This plate closes the connector end of a finned, earthed case, 139 wide and 90 high, and stops nuts that slide in the case's corner rails. The rails are 18 high; between them the outer 16 mm on each side is fins, whose ends must stay open to air.

From the plate's centre, seen from outside (right, up):
- case screws, M3: (±52.7, ±40.6)
- DE-9 socket: (-22, 25.4), jackscrews 25.0 apart
- DA-15 socket: (18, 25.4), jackscrews 33.3 apart; both wide side up, and the mating plugs' shells must enter
- BNC jack, 1/2-28 thread with its flat up: (24, -10.1)
- supply header, 25.4 x 8.6: (-27, -13.2)
- fuse carrier, 10 diameter: (-4, -11.5)
- M4 earth stud: (-12, 5)

Earth stud to case: 0.1 ohm at most. It is wiped with isopropanol. Yearly need: 400.

Everything here is a hole in a flat plate, so I laser-cut it from 2.5 mm 5052-H32 and anodise it black. The seats of the earth stud and case screws are masked and stay bare, to carry the earth current.

The sides are cut back 16 mm over the 54 mm between the rails, which frees the fin ends. The four ears that remain cover the rail slots, and the rear two stop the nuts.

The D-shaped openings clear the socket shells by 1.6 mm above and below and about 1.3 mm at the slanted sides, so that the plug's shell can enter. That leaves webs of only about 1.5 mm beside the 3.2 mm jackscrew holes; the jackscrews clamp the plate to the sockets there. The BNC hole is 13 mm with a flat, 12.1 mm across, which stops the jack turning when its nut is tightened. The header and fuse openings have 0.4 mm clearance all round.

The part in build123d (millimetres):

```python
"""Right cap."""

from build123d import *

HEIGHT = 90
DEPTH = 139
CAP_T, CAP_R, EAR_R = 2.5, 3, 1
FACE_Y = -DEPTH / 2
MID_Z = HEIGHT / 2
FIN_H = 16
RAIL_W = 18
EDGE_R = 0.4
WEB_T = 3
ROOT_Y = FACE_Y + FIN_H
WALL_Y = ROOT_Y + WEB_T
M3_CLEAR = 3.4
M4_CLEAR = 4.5
PORT_Y = WALL_Y - 2.2
PORT_Z = MID_Z - 4.4
CAP_SCREWS = [(i * PORT_Y, k * PORT_Z) for i in (1, -1) for k in (-1, 1)]
BOARD_T = 1.6
PILLAR_L = 35
GUIDE_OFF = (PILLAR_L + BOARD_T) / 2
POWER_Z, CONTROL_Z = (MID_Z + k * GUIDE_OFF - BOARD_T / 2 for k in (-1, 1))
POWER_TOP, CONTROL_TOP = POWER_Z + BOARD_T, CONTROL_Z + BOARD_T
DSUBS = {9: (-22, 25, 16.3), 15: (18, 33.3, 24.7)}
DSUB_H = 12.6
SHELL_H = 7.9
SHELL_R = 2.3
PLUG_ROOM = 1.6
LOCK_HOLE = 3.2
DSUB_Z = CONTROL_TOP + DSUB_H / 2
BNC_Y = 24
BNC_HOLE = 13
BNC_FLAT = 12.1
BNC_BODY = 14.8
BNC_Z = POWER_TOP + BNC_BODY / 2
INLET_Y = -27
INLET_H = 8.6
INLET_PITCH = 5.08
INLET_W, WINDOW_PLAY = 5 * INLET_PITCH, 0.8
FUSE_Y = -4
FUSE_W = 12
FUSE_D = 10
EARTH_Y = -12
EARTH_Z = 50


def d_shape(width, room=0):
    """The outline of a D-sub shell, wide side up."""
    with BuildSketch() as shape:
        Trapezoid(width + 1 + 2 * room, SHELL_H + 2 * room, 80, rotation=180)
        fillet(shape.vertices(), SHELL_R + room)
    return shape.sketch


def cap_blank():
    with BuildSketch() as blank:
        RectangleRounded(DEPTH, HEIGHT, CAP_R)
        with Locations(*CAP_SCREWS):
            Circle(M3_CLEAR / 2, mode=Mode.SUBTRACT)
    return blank.sketch


band = HEIGHT - 2 * RAIL_W
with BuildPart() as cap:
    with BuildSketch() as plate:
        add(cap_blank())
        with GridLocations(DEPTH, 0, 2, 1):  # cut back, so that air leaves between the fins
            Rectangle(2 * FIN_H, band, mode=Mode.SUBTRACT)
        fillet([v for v in plate.vertices() if abs(abs(v.Y) - band / 2) < 0.01], EAR_R)
        for y, centres, width in DSUBS.values():
            with Locations((y, DSUB_Z - MID_Z)):
                add(d_shape(width, PLUG_ROOM), mode=Mode.SUBTRACT)
                with GridLocations(centres, 0, 2, 1):
                    Circle(LOCK_HOLE / 2, mode=Mode.SUBTRACT)
        with Locations((BNC_Y, BNC_Z - MID_Z)):
            Circle(BNC_HOLE / 2, mode=Mode.SUBTRACT)
            with Locations((0, BNC_FLAT)):
                Rectangle(BNC_HOLE, BNC_HOLE)
        with Locations((INLET_Y, POWER_TOP + INLET_H / 2 - MID_Z)):
            RectangleRounded(INLET_W + WINDOW_PLAY, INLET_H + WINDOW_PLAY, EDGE_R, mode=Mode.SUBTRACT)
        with Locations((FUSE_Y, POWER_TOP + FUSE_W / 2 - MID_Z)):
            Circle((FUSE_D + WINDOW_PLAY) / 2, mode=Mode.SUBTRACT)
        with Locations((EARTH_Y, EARTH_Z - MID_Z)):
            Circle(M4_CLEAR / 2, mode=Mode.SUBTRACT)
    extrude(amount=CAP_T)

result = cap.part
```
